One side of a robot's wrist joint turns on this sleeve, which also holds the fixed ring of the joint's reducer. Distances run outward from the wrist's middle plane.

The housing has a 94 mm bore, a face at 68 mm, eight M4 threads on 103 mm from 22.5°, and a 112 mm recess outside that face. The moving body carries a bearing 75 × 95 × 10 at 30–40 mm and a lip seal 80 × 95 × 5 at 41–46 mm; both stay in the body when your part comes out. The reducer's ring is 85 mm in diameter and 10 wide, seats at 55 mm, and takes twelve M4×20 screws on 75 mm from 15°, through 16 mm of ring and cap. Its flexible cup, 63.5 mm across, turns inside from 33 mm outward.

Radial load is 700 N, reducer torque 137 N m at peak. The joint is greased. 300 a year.

Bearing outside and flexible cup inside leave little between them. With a 66 mm bore to clear the cup, the wall under the bearing is only 4.5 mm, and it is the same round the reducer's ring. So the sleeve is steel C45, which also gives the seal's lip a better track than bare aluminium. I turn it from thick tube, since nearly half of a solid bar would be hole.

The steps rise outward: 74.98 mm for the bearing, 80 for the seal, 93.96 for the housing, then a 111 mm flange, 5 mm thick. It slides in from outside, and 0.02 mm of play lets it enter the bearing's inner ring without force on the balls.

Bearing land, pilot and ring seat are all concentric, because the reducer needs that. The ring's M4 threads are 6 mm deep, and their drilled holes stop where the outside steps down.

After years in grease it will stick. Two M4 jacking threads in the flange, between the screws, draw it out.

The part in CadQuery (millimetres):

```python
"""Bend sleeve."""

import math
import cadquery as cq

PLAY = 0.04
SLIP = 0.02
LEAD = 0.5
PITCH = {4: 0.7}
CLEAR = {4: 4.5}
TAP_DRILL = {4: 3.3}


class Bolts:
    """A set of screws: thread, length, the thickness that they clamp, and their places on the face."""

    def __init__(self, m, length, grip, places):
        self.m = m
        self.length = length
        self.grip = grip
        self.places = places

    @property
    def thread(self):
        return math.ceil(self.length - self.grip + 1.5 * PITCH[self.m])

    @property
    def drilled(self):
        return self.thread + math.ceil(2 * PITCH[self.m])


def polar(r, angle):
    return r * math.cos(math.radians(angle)), r * math.sin(math.radians(angle))


def ring(pcd, count, start=0):
    return tuple(polar(pcd / 2, start + 360 * k / count) for k in range(count))


class Cup:
    """Strain wave cup set. Its own heights start at the circular spline's seat, which lies at z = 55 here; the cup hangs below it."""

    def __init__(self, od, pitch_d, spline_bolts):
        self.od = od
        self.pitch_d = pitch_d
        self.spline_bolts = spline_bolts

    @property
    def room(self):
        """The bore that the flexspline and its open rim run clear in."""
        return self.pitch_d + 2.5


BEND_CUP = Cup(85, 63.5, Bolts(4, 20, 16, ring(75, 12, 15)))
BEND_BEARING = (75, 95, 10)
BEND_SEAL = (80, 95, 5)
BEND_FACE = -78
POCKET_DEPTH = 10
BEARING_Y, SLEEVE_STEP, SLEEVE_FLANGE_T = 40, 47, 5  # the bearing's outer face, the step from the seal's land to the pilot, and the flange's thickness
BEND_SEAT = 55
BEND_PILOT = 94
BEND_SLEEVE_D = 111
BEND_SLEEVE_BOLTS = Bolts(4, 12, SLEEVE_FLANGE_T, ring(103, 8, 22.5))
JACK_M = 4
BEND_JACKS = ring(103, 2)


def steps(*lands, inside=False):
    """A run of (diameter, from, to) as a half section; a fourth and fifth number chamfer that land's two ends."""
    points = []
    for d, low, high, *ends in lands:
        r, way = d / 2, 1 if inside else -1
        first, last = (*ends, 0, 0)[:2]
        points += [(r + way * first, low), (r, low + first)] if first else [(r, low)]
        points += [(r, high - last), (r + way * last, high)] if last else [(r, high)]
    return points


BEND_FLOOR_Y = -BEND_FACE - POCKET_DEPTH
BEND_TOP = BEND_FLOOR_Y + SLEEVE_FLANGE_T

outside = steps(
    (BEND_BEARING[0] - SLIP, BEARING_Y - BEND_BEARING[2], BEARING_Y, LEAD),
    (BEND_SEAL[0], BEARING_Y, SLEEVE_STEP, 1),
    (BEND_PILOT - PLAY, SLEEVE_STEP, BEND_FLOOR_Y, LEAD),
    (BEND_SLEEVE_D, BEND_FLOOR_Y, BEND_TOP, 0, 0.3),
)
inside = steps(
    (BEND_CUP.room, BEARING_Y - BEND_BEARING[2], BEND_SEAT),
    (BEND_CUP.od, BEND_SEAT, BEND_TOP, 0, LEAD),
    inside=True,
)

spline_bolts = BEND_CUP.spline_bolts

result = (
    cq.Workplane("XZ")
    .polyline(outside + inside[::-1])
    .close()
    .revolve(360, (0, 0, 0), (0, 1, 0))
    # clearance and jacking holes through the flange
    .copyWorkplane(cq.Workplane("XY", origin=(0, 0, BEND_TOP)))
    .pushPoints(BEND_SLEEVE_BOLTS.places)
    .hole(CLEAR[BEND_SLEEVE_BOLTS.m], BEND_SLEEVE_BOLTS.grip)
    .copyWorkplane(cq.Workplane("XY", origin=(0, 0, BEND_TOP)))
    .pushPoints(BEND_JACKS)
    .hole(JACK_M, SLEEVE_FLANGE_T)
    # blind tapped holes in the circular spline's seat
    .copyWorkplane(cq.Workplane("XY", origin=(0, 0, BEND_SEAT)))
    .pushPoints(spline_bolts.places)
    .cboreHole(TAP_DRILL[spline_bolts.m], spline_bolts.m, spline_bolts.thread, spline_bolts.drilled)
)
```
